A drone's folding arm is held open by a hooked lever, 8 mm thick. This part is what the lever hooks onto and, driven home by hand, what locks it. Heights are from the lever's mid-plane, along the part's axis.
- Lower cheek of the joint: M8 thread from −13 to −4.1. Upper cheek: 4 mm hole from 4.1 to 8.
- Unlocked, the hook seats on a 4 mm round; locked, it stands 0.2 mm off that round. Its lower half has a cove, 7 mm across, whose wall leans 20° to the axis; pressing on that wall draws the joint shut.
- Hand torque 0.6 N m; wanted draw about 500 N.
- Peak pull of the hook: 870 N, between the cheeks.
- Four turns at most free the lever. The part must never come out in use, and must still be drivable when backed off.
- Outdoors, in drizzle. 120 a year.

Stem, wedge, thread and knob share one axis, so I turn them in one piece from 303 stainless, which cuts freely and doesn't rust in drizzle.

The stem is 3.94 mm, for the 4 mm hole. Home, the peak pull bears on the taper, about 2.5 mm under the mid-plane, and the screw's thread holds it in the lower cheek only from −6.2 down, so the upper cheek takes 870 × 3.7 / 10.3 = 310 N of it. At the stem's foot, 4.45 mm from that cheek, this gives 310 × 4.45 = 1380 N mm, or about 230 MPa. Annealed 303 may yield at about 200 MPa, so the bar must be cold-drawn, with a yield of at least 350 MPa.

Below it a taper of 20° a side widens to 6.6 mm over 3.65 mm. Three turns of M8 withdraw it by 3.75 mm, just clear of the cove. Home, the knob still stands 1.5 mm off the cheek; that spare travel is worth 0.55 mm at the hook, for tolerance and wear.

The tip is an M3 stud on a shoulder 11.75 mm up. A lock nut seated there lands on the upper cheek after those three turns, with about 3 mm of M8 still engaged. Backing off against the cheek tends to unscrew that nut, so thread locker holds it besides its nylon ring, and the screw is captive.

The knob is 18 mm across and 4 mm thick, knurled for fingers.

The part in CadQuery (millimetres):

```python
"""Safety screw. Threaded tip, stem, taper, thread and knurled knob in one."""

import math
import cadquery as cq

PITCH = {3: 0.5, 4: 0.7, 5: 0.8, 8: 1.25}
LEAD = 0.5  # chamfer of the knob's edges
LATCH_PIN_D = 4
CHEEK_Z = 8
LATCH_T = 8
PIN_PLAY = 0.03
SAFETY_M, SAFETY_TURNS, SAFETY_RELIEF = 8, 3, (6.2, 2)  # relief: across, wide
SAFETY_TIP, SAFETY_TIP_RELIEF = (3, 5), (2.3, 1)  # the lock nut seats on the stem's shoulder: thread, length; relief across, wide
SAFETY_FOOT, SAFETY_KNOB = -13, (18, 4)  # the underside of the lower cheek; the knob: across, thick
TAPER_D = 6.6
TAPER_ANGLE = 20
TAPER_SPARE = 1.5
TAPER_Z, SAFETY_TRAVEL = -LATCH_T / 2, SAFETY_TURNS * PITCH[SAFETY_M]
KNOB_Z, SAFETY_NUT_Z = SAFETY_FOOT - TAPER_SPARE, CHEEK_Z + SAFETY_TRAVEL


def turned(profile):
    """Revolves a profile of (radius, z) about z."""
    return cq.Workplane("XZ").polyline(profile).close().revolve(360, (0, 0), (0, 1))


def ring(od, bore_d, length):
    return cq.Workplane("XY").circle(od / 2).circle(bore_d / 2).extrude(length)


def safety_profile():
    """From the tip to the knob, as it stands when it is tight."""
    stem, taper, crest, knob = (LATCH_PIN_D - 2 * PIN_PLAY) / 2, TAPER_D / 2, SAFETY_M / 2, SAFETY_KNOB[0] / 2
    stud, tip, start, end = SAFETY_TIP[0] / 2, SAFETY_NUT_Z + SAFETY_TIP[1], TAPER_Z - TAPER_SPARE, KNOB_Z - SAFETY_KNOB[1]
    return [(0, tip), (stud - 0.3, tip), (stud, tip - 0.3), (stud, SAFETY_NUT_Z), (stem, SAFETY_NUT_Z),
            (stem, TAPER_Z + (taper - stem) / math.tan(math.radians(TAPER_ANGLE))), (taper, TAPER_Z), (taper, start), (crest, start - crest + taper),
            (crest, KNOB_Z), (knob - LEAD, KNOB_Z), (knob, KNOB_Z - LEAD), (knob, end + LEAD), (knob - LEAD, end), (0, end)]


result = (
    turned(safety_profile())
    .cut(ring(SAFETY_M + 1, *SAFETY_RELIEF).translate((0, 0, KNOB_Z)))
    .cut(ring(SAFETY_M, *SAFETY_TIP_RELIEF).translate((0, 0, SAFETY_NUT_Z)))
)
```
